A small shaft carries a belt pulley on one end and the cam of a strain-wave reducer on the other, in a robot's wrist. It turns at up to 2,500 rpm, in both directions, and passes 0.32 N·m, three times that at peak.

Datum: the outer face of the reducer's cap, z into the reducer.
- Two 608 bearings (bore 8) in the cap, at z −4 to 3 and z 4 to 11.
- Pulley: bore 8 with a 2 mm keyway, z −13 to −4; the belt pulls with 90 N at z −7.
- Cam: hub Ø16 from z 13, bore 8 and 11 mm deep with a 2 mm keyway, then a 2 mm floor with a hole for an M3 screw.

The cam's place along the shaft must be exact, and it must not touch the bearing's outer ring. 120 a year.

C45 bar, turned to Ø7.98 over its whole 36.5 mm except for one collar. The bearings slide on and are held with retaining compound, so nothing is pressed through the small inner rings.

The collar, Ø10.4 from z 11 to 13, sets the cam's place. One side rests on the inner bearing's ring, without reaching the outer one; the M3 screw in the shaft's end pulls the cam's hub against the other.

The shaft ends 10.5 mm past the collar, at z 23.5, and the cam's bore is 11 mm deep: at ±0.2 mm on each, at least 0.1 mm stays free between the shaft's end and the bore's floor. With 11 mm of shaft the floor could meet the end first, and hold the hub up to 0.4 mm off the collar. The collar's edges are broken by only 0.1 mm, which leaves its faces Ø10.2. A 608 needs a shoulder of at least Ø10, and 0.5 mm chamfers like those on the shaft's ends would leave Ø9.4.

The belt pulls 6.5 mm outside the middle of the outer bearing: 90 N × 6.5 mm bends an 8 mm shaft with only 12 MPa. That bearing carries 90 × 14.5 / 8 = 163 N.

Two milled keyways take 2 × 2 × 8 keys. The pulley's ends 0.4 mm before the bearing, so its seat stays whole.

CAD program (CadQuery, mm):

```python
"""Input shaft."""

import math
import cadquery as cq

SLIDE = 0.02  # comes off the closest spigots, and a shaft on which an inner ring floats or is bonded
LEAD_IN = 0.5
POINT = 140  # drill point
PITCH = {3: 0.5, 4: 0.7, 5: 0.8, 6: 1, 8: 1.25, 10: 1.5, 12: 1.5, 16: 1.5, 25: 1.5, 32: 1.5, 60: 1.5}  # from M12 up: gland and ring nut threads
KEY = {8: (2, 0.8), 14: (5, 2), 19: (6, 2.5), 30: (4, 1.5)}  # by shaft: width, height above it; to DIN 6885, except the last, a smaller key

INPUT_BEARING = (8, 22, 7)
INPUT_JOURNAL = INPUT_BEARING[0] - SLIDE
PULLEY_LENGTH = 13
INPUT_COLLAR = (10.4, 11, 13)
INPUT_COLLAR_BREAK = 0.1  # leaves the bearing a shoulder of 10.2
INPUT_END = 23.5  # 0.5 short of the floor of the cam's bore, so that the hub meets the collar first
KEY_LENGTH = 8
INPUT_KEYS = (-8.4, 18.5)
INPUT_SHAFT_HOLE = (3, 7)  # thread size, depth


def turn(d, z0, z1, lead_in=LEAD_IN):
    """A plain disc with a lead-in on each outside edge."""
    return (
        cq.Workplane("XY", origin=(0, 0, z0))
        .circle(d / 2)
        .extrude(z1 - z0)
        .faces("<Z or >Z")
        .edges()
        .chamfer(lead_in)
    )


def input_keyways():
    width, proud = KEY[INPUT_BEARING[0]]
    floor = INPUT_BEARING[0] / 2 + proud - width
    return (
        cq.Workplane("YZ", origin=(floor, 0, 0))
        .pushPoints([(0, z) for z in INPUT_KEYS])
        .slot2D(KEY_LENGTH, width, 90)
        .extrude(INPUT_BEARING[0] / 2)
    )


def tapped_hole(size, depth):
    """A blind hole down from the origin, which ends in the drill's point."""
    drill_d = round(size - PITCH[size], 1)
    drill_depth = depth + 2 * PITCH[size]
    tip = drill_depth + drill_d / 2 / math.tan(math.radians(POINT / 2))
    return (
        cq.Workplane("XZ")
        .polyline([
            (0, 0),
            (size / 2, 0),
            (size / 2, -depth),
            (drill_d / 2, -depth),
            (drill_d / 2, -drill_depth),
            (0, -tip),
        ])
        .close()
        .revolve(360, (0, 0), (0, 1))
    )


shaft = (
    turn(INPUT_JOURNAL, -PULLEY_LENGTH, INPUT_END)
    .union(turn(*INPUT_COLLAR, INPUT_COLLAR_BREAK))
    .cut(input_keyways())
    .cut(tapped_hole(*INPUT_SHAFT_HOLE).translate((0, 0, INPUT_END)))
)

result = shaft
```
